- Clamps a small ball bearing's inner ring against the shoulder of a rotating nut.
- All positions are from the bearing's front face, forward positive.
- The nut's journal stands out to 1.7 mm, with an M4 × 0.35 outside thread.
- The inner ring's face runs from 4 to 5.6 mm diameter; the outer ring, which stands still, must not be touched.
- A fixed housing wall surrounds this part from 0.3 to 1 mm, with a hole of 6.6 mm.
- A push rod's eye comes back to 2.1 mm.
- It is tightened before the housing goes on.
- Backward thrust of 210 N passes through it, at up to 3,200 rpm.
- 2,400 are needed a year.

There is little room in any direction, so this is a plain ring nut. At 5.5 mm diameter it stays on the inner ring's face and clears the housing hole by 0.55 mm all round. Its length of 1.7 mm gives nearly five turns of the fine thread and leaves 0.4 mm to the rod's eye.

The first 0.8 mm is a full round foot, so the bearing is pressed evenly: 210 N over about 11 mm² is 19 MPa. Above the foot, two flats 5 mm apart take a thin spanner.

Stainless 303 turns cleanly. The ring is turned and tapped on the end of the bar, which then holds it while the flats are milled. Parting off comes last, so such a small piece never has to be gripped again.

The part in CadQuery (millimetres):

```python
"""Collar."""

import cadquery as cq

LEAD_IN = 0.3
THRUST_BORE = 4
COLLAR_D = 5.5
COLLAR_LENGTH = 1.7
COLLAR_FLATS = 5
COLLAR_FOOT = 0.8

flats = (
    cq.Workplane("XY")
    .workplane(offset=COLLAR_FOOT)
    .rarray(COLLAR_FLATS + COLLAR_D, 1, 2, 1)
    .rect(COLLAR_D, 2 * COLLAR_D)
    .extrude(COLLAR_LENGTH - COLLAR_FOOT)
)

collar = (
    cq.Workplane("XY")
    .circle(COLLAR_D / 2)
    .extrude(COLLAR_LENGTH)
    .faces(">Z")
    .edges()
    .chamfer(LEAD_IN)
    .faces(">Z")
    .workplane(origin=(0, 0, 0))
    .hole(THRUST_BORE)
    .cut(flats)
)

result = collar
```
